- Passes the press of a metal shaft to a pair of snap domes, and insulates one from the other.
- Heights from the circuit board's top, sizes about the shaft axis.
- Shaft tip: flat, at z 2.8, a blade of 3.4 x 1.8 mm.
- Domes: 7 mm across, highest point at z 1.65 in the centre. They must be pressed near the centre to snap.
- It slides 0.5 mm in a rotor slot, 3.6 mm round with flats 1.85 mm apart, and turns with it. It must never jam there.
- It is dropped in by hand or feeder, and either way round should work.
- Worst push 98 N; 10,000 presses; damp air.
- 500,000 a year.

Insulation and a hard push together suggest glass-filled polyamide, PA6-GF30, moulded in one shot.

The height is set by the gap, 1.15 mm: a 0.9 mm block and a 0.25 mm pip. The pip keeps the force on the domes' centre. It is 1.3 mm across at its end, so 98 N gives 98 / 1.33 mm² = 74 MPa, which the material bears in compression.

The block is 1.7 mm wide, 0.075 mm clear of the slot on each side, and 3 mm long over two opposite corners. Those corners and the sides centre it.

Its ends are slanted by 30°. Moulding leaves a gate stub, for which I allow up to 0.5 mm. A square end would stand only 0.3 mm from the slot's round end, and the stub could jam the press. A slanted one leaves about 0.7 mm. Both ends have the same slant, so the piece fits after half a turn.

The part in CadQuery (millimetres):

```python
"""Pusher."""

import cadquery as cq

PLAY = 0.1
POCKET_Z = 1.2
DRIVE_W = 1.8
TIP_Z = 2.8
DOMES = 2
DOME_RISE = 0.33
DOME_T = 0.06
PUSHER_L, PIP_D, PIP_H = 3, 1.5, 0.25
PUSHER_FLATS, PUSHER_SLANT = 2, 30                              # slanted ends leave the gate's stub 0.7 of room in the rotor's slot
PIP_Z = POCKET_Z + DOME_RISE + DOMES * DOME_T

flats = (
    cq.Workplane("XY", origin=(0, 0, PIP_Z + PIP_H))
    .rect(2 * PUSHER_L, PUSHER_FLATS)
    .extrude(TIP_Z - PIP_Z - PIP_H)
    .rotate((0, 0, 0), (0, 0, 1), -PUSHER_SLANT)
)

pip = (
    cq.Workplane("XZ")
    .polyline([
        (0, PIP_Z),
        (PIP_D / 2 - PLAY, PIP_Z),
        (PIP_D / 2, PIP_Z + PIP_H),
        (0, PIP_Z + PIP_H),
    ])
    .close()
    .revolve(360, (0, 0, 0), (0, 1, 0))
)

result = (
    cq.Workplane("XY", origin=(0, 0, PIP_Z + PIP_H))
    .rect(DRIVE_W - PLAY, PUSHER_L)
    .extrude(TIP_Z - PIP_Z - PIP_H)
    .edges("|Z")
    .fillet(PLAY)
    .intersect(flats)
    .union(pip)
)
```
